The electric cabinet of a cutting machine hangs on the front of the bed and is over two metres wide. Its roof needs support in the middle.

The datum is the bed's front face, heights are from the floor. The cabinet's back is 2 mm sheet lying on that face. The roof's underside is at 793, and the bend between the two has a 2 mm inside radius. A door mullion has its back at 262 mm forward. A steel cleat bolts the cabinet to the bed. It is 10 mm thick, from 480 to 650 high, and its side edge is there for you to join on to. A wiring loom 40 mm across must pass, centred 47 mm forward at a height of 500.

Allow 1000 N on the roof's front edge, 48 mm ahead of the mullion's back, from someone leaning on it. 150 a year.

The load has to travel from the roof's front edge back into the cleat, with the wiring passing beneath. A triangular bracket does that in one flat piece: 6 mm S235, laser-cut, welded to the cleat, the back and the roof.

It reaches from the back sheet to the mullion, 260 mm, and is 40 mm high at the front. From there its lower edge falls at about 45° to a narrow heel, 23 mm deep, beside the cleat. The loom passes in front of the heel and under the slope. The upper back corner is cut off by 6 mm to clear the bend.

The stress is greatest at the gusset's front edge, which is 40 mm high and 48 mm behind the load: 1000 x 48 / 40² = 30 MPa. Strength is ample; 6 mm is there for welding and against buckling.

The model, in build123d:

```python
"""Gusset. It carries the middle of the roof; the wiring passes in front of its heel, under the slope."""

from build123d import *

SHEET = 2
CABINET_DEPTH = 310
CABINET_TOP = 795
CABINET_END = 6  # thickness of the cabinet's end plates, and of the gusset
CLEAT = (10, 80, 170)
MIDDLE_CLEAT = (-110, 565)
GUSSET_TOE = 40
GUSSET_HEEL = 25
DOOR_DEPTH = 25
LIP_DEPTH = DOOR_DEPTH + 1
MULLION = (20, 80)
MULLION_X = CABINET_DEPTH - LIP_DEPTH - SHEET - MULLION[0] / 2


def prism(plane, corners, depth, both_ways=False, mode=Mode.ADD):
    with BuildSketch(plane) as outline:
        Polygon(*corners, align=None)
    extrude(outline.sketch, depth, dir=plane.z_dir, both=both_ways, mode=mode)


bottom, top, front = MIDDLE_CLEAT[1] - CLEAT[2] / 2, CABINET_TOP - SHEET, MULLION_X - MULLION[0] / 2
with BuildPart() as gusset:
    prism(Plane.XZ, [(SHEET, bottom), (GUSSET_HEEL, bottom), (GUSSET_HEEL, bottom + GUSSET_TOE), (front, top - GUSSET_TOE), (front, top), (4 * SHEET, top), (SHEET, top - 3 * SHEET)], CABINET_END)

result = gusset.part
```
